Two foot bars on a gym machine need joining into one footrest that can be taken off for delivery. Please design the piece between them.

Take the front bar's axis as datum. Both bars are 50 mm round steel tube, 560 mm long and centred on the piece, with axes parallel and 328 mm apart. The footrest sits on a flat steel plate, 214 mm long, 110 mm wide and 10 mm thick, whose top is level with the undersides of the bars. The plate starts 63 mm behind the datum and has two 11 mm holes on the centreline, 85 and 255 mm behind the datum.

A user braces with up to 1,000 N on one bar, along the line between the bars, and may do so at its very end, 280 mm off centre. Someone may also stand on the front bar with 1,500 N. Expect sweat and cleaning fluid. Yearly need: 400.

A push at a bar's end is the hard case in bending: 1,000 N × 0.28 m = 280 Nm, bending the piece sideways. Flat oval tube in S235, 100 × 50 × 2.5 mm and laid flat, has 13.5 cm³ in that direction, so it sees 21 MPa. Standing on the front bar gives 1,500 × 0.063 = 95 Nm at the plate's edge, about 10 MPa. Standing on its very end also twists the piece, with 1,500 × 0.28 = 420 Nm. The middle of the tube's wall encloses 41.5 cm², so that adds 20 MPa of shear; together they count as about 36 MPa. That is the highest stress of all, and S235 yields at 235 MPa.

The tube's 50 mm height equals the bars' diameter. Each end is therefore a plain saddle of 25 mm radius, welded round the bar. Its lips reach 18 mm past the bar's near face; any further and they would thin to a feather edge.

Two 18 mm holes pass through at 85 and 255 mm. They take steel crush tubes, so that M10 bolts can be tightened without flattening the section.

Welding both ends to the bars closes the hollow. A 6.6 mm hole in the underside lets the hot air out. The footrest is powder coated as one piece.

CAD program (CadQuery, mm):

```python
"""Footrest beam.

x = 0 is the front bar's near face, 25 mm behind its axis; z = 0 is level with the bars' axes.
BAR_X and FOOTREST_BOLTS_X count from a point 150 mm behind the front bar's axis.
"""

import cadquery as cq

OVAL_W, OVAL_H, WALL = 100, 50, 2.5
HALF = OVAL_H / 2
SADDLE = 18  # how far the ears of a saddled end reach round the next tube
BOLT_PITCH = 170
FOOTREST_BOLTS_X = 20
BAR_X = (-150, 178)
BAR_D = 50
SLEEVE_D, VENT_D = 18, 6.6  # crush tubes for the frame bolts, vents for welding
FOOTREST_VENT = (20, 0, -HALF)


def saddled_tube(length, wall=WALL):
    """Flat oval tube along x whose ends fit against a round of the tube's own height."""
    tube = (
        cq.Workplane("YZ", origin=(-SADDLE, 0, 0))
        .slot2D(OVAL_W, OVAL_H)
        .slot2D(OVAL_W - 2 * wall, OVAL_H - 2 * wall)
        .extrude(length + 2 * SADDLE)
    )
    rounds = (
        cq.Workplane("XZ")
        .pushPoints([(-HALF, 0), (length + HALF, 0)])
        .circle(HALF)
        .extrude(OVAL_W, both=True)
    )
    return tube.cut(rounds)


length = BAR_X[1] - BAR_X[0] - BAR_D
bolt_holes = (
    cq.Workplane("XY", origin=(FOOTREST_BOLTS_X - BAR_X[0] - BAR_D / 2, 0, 0))
    .rarray(BOLT_PITCH, 1, 2, 1)
    .circle(SLEEVE_D / 2)
    .extrude(OVAL_H, both=True)
)
vent = cq.Workplane("XY", origin=FOOTREST_VENT).circle(VENT_D / 2).extrude(2 * WALL)

result = saddled_tube(length).cut(bolt_holes).cut(vent)
```
